Design the plate that holds a door's pivot pin on an incubator's front frame. One design must serve at both ends of the door, under the frame's lower flange and on top of its upper ledge. That makes 1,200 a year.

Datum is the pivot axis, x to the right along the frame, y to the rear.

- The pin is 5 mm across and 8 mm long, and ends flush with the plate's outer face.
- The door weighs about 0.9 kg. Its lower bush turns on the plate with an 11 mm flange.
- The frame's front is at y = 15, and it has M4 nuts at (15, 25) and (30, 25).
- Stay within x = -7 at the side and y = -11 at the front. Behind y = 15 a side wall stands at x = -4.5.
- The lower plate enters through a slot 2.3 mm high that ends at x = 37.5.
- Over the ledge there are 5 mm for plate and screw heads, and a wall rises at y = 35.

Expect moist hands and wiping with ethanol.

A flat plate can carry its pin on either face, so one laser-cut blank of 2 mm stainless 304 serves both ends; only the pin is welded in from the other side. The steel needs no coating that the turning door could wear off.

Thickness follows from the room. The plate passes the 2.3 mm slot, and with a 2.2 mm button head it takes 4.2 of the 5 mm over the ledge.

The front part reaches x = -6 and y = -7, so the bush's 11 mm flange rests on metal all round. At y = 14.5 the edge steps in to x = -2, which leaves 2.5 mm to the side wall. The right edge, at x = 37, clears the end of the slot by 0.5 mm.

The pin's hole is 5 mm and the two screw holes are 4.5 mm. The door's 9 N acts 25 mm in front of the screws: 225 N mm on 30 x 2²/6 = 20 mm³ gives 11 MPa, which is low for this steel.

The part in build123d (millimetres):

```python
"""Hinge plate."""

from functools import cache
from build123d import *

CUT = Mode.SUBTRACT
CLEAR = {3: 3.4, 4: 4.5, 5: 5.5}  # clearance holes
PIVOT_D = 5
HINGE_T = 2
HINGE_REACH = 37
HINGE_HOLES = [(15, 25), (30, 25)]  # from the pivot


@cache
def make_hinge_plate():
    with BuildPart() as plate:
        with BuildSketch() as outline:
            Polygon((-6, -7), (13, -7), (HINGE_REACH, 15), (HINGE_REACH, 32), (-2, 32), (-2, 14.5), (-6, 14.5), align=None)
            fillet(outline.vertices().sort_by_distance((0, 0, 0))[0], 5)
            Circle(PIVOT_D / 2, mode=CUT)
            with Locations(HINGE_HOLES):
                Circle(CLEAR[4] / 2, mode=CUT)
        extrude(amount=HINGE_T)
    return plate.part


result = make_hinge_plate()
```
